Join a small propeller to a brushless motor whose shaft is too thin for it. The fan blows out candles on a student robot and turns one way at 10,500 rpm.

Distances in mm from the end of the motor's rotating bell:
- Shaft: 3.175 in diameter, ends at 11.5, with a flat from 4 to 9 that lies 1.3 from the axis.
- A wire guard's rings begin at 34; everything that spins must stay well behind them.

Propeller: hub 11 in diameter and 5 thick, bore 5.05.

Torque: 0.06 N m at peak. The propeller must run true, must not work loose, and must be replaceable. One adapter a year.

Running true at 10,500 rpm calls for a bore and a seat on one axis, so the adapter is turned from 12 mm aluminium bar. The bore is reamed to 3.175 mm and is 11 mm deep, for 10 mm of shaft.

An M3 set screw, put in with thread locker, bears on the shaft's flat. At peak torque the force at the shaft's surface is only 38 N (0.06 N m/1.59 mm).

The body is 15 mm long. Its shoulder, 11.4 mm across after the chamfer, supports the whole propeller hub. An M5 stem, 11.5 mm long, centres the hub and leaves 6.5 mm for a self-locking nut. The chamfer at its end takes 0.6 mm of that, so the full thread is 5.9 mm long and would stop 0.3 mm short of the top of a nut 6.2 mm high, inside its locking ring. The nut is therefore a low one, 5 mm high: the full thread stands 0.9 mm out of it. The thread relief, 2 mm long, is hidden in the hub. With the body 1.5 mm off the bell, the stem ends 28 mm out, 6 mm behind the guard.

The part in FreeCAD (millimetres):

```python
"""Propeller adapter. z = 0 is the body's end at the motor, 1.5 mm out from the bell's end; z points away from the motor."""

from math import radians, tan

import FreeCAD as App
import Part
from FreeCAD import Vector

STEM_D, STEM_L, STEM_RELIEF = 5, 11.5, (3.8, 2)  # for a hub 5 thick and a low self-locking nut 5 high
SET_SCREW_Z = 5
FAN_SHAFT_D = 3.175
ADAPTER_D = 12
ADAPTER_L = 15
ADAPTER_BORE = 11


def turned(*corners):
    """A round piece, from the (radius, z) corners of its half section."""
    points = [Vector(x, 0, z) for x, z in corners]
    face = Part.Face(Part.makePolygon(points + points[:1]))
    return face.revolve(Vector(0, 0, 0), Vector(0, 0, 1), 360)


def drilled(d, depth):
    """A blind hole from z = 0 up, with the drill's point."""
    return turned((0, 0), (d / 2, 0), (d / 2, depth), (0, depth + d / 2 / tan(radians(59))))


def stem(z):
    """Corners of the M5 stem that rises from a shoulder at z, with its thread relief."""
    r, (neck, width) = STEM_D / 2, STEM_RELIEF
    return [(neck / 2, z), (neck / 2, z + width), (r, z + width), (r, z + STEM_L - 0.6), (r - 0.6, z + STEM_L), (0, z + STEM_L)]


def shaft_bore(body, d, depth):
    """Cut a reamed bore from z = 0 with its lead-in, the drilled end under it, and the set screw's hole."""
    body = body.cut(turned((0, 0), (d / 2 + 0.3, 0), (d / 2, 0.3), (d / 2, depth), (0, depth)))
    body = body.cut(drilled(round(d - 0.1, 1), depth + 0.6))
    return body.cut(Part.makeCylinder(1.5, 10, Vector(0, 0, SET_SCREW_Z), Vector(0, 1, 0)))


r = ADAPTER_D / 2
adapter = turned((0, 0), (r - 1.5, 0), (r, 1.5), (r, ADAPTER_L - 0.3), (r - 0.3, ADAPTER_L), *stem(ADAPTER_L))
adapter = shaft_bore(adapter, FAN_SHAFT_D, ADAPTER_BORE)

result = adapter.removeSplitter()
Part.show(result)
```
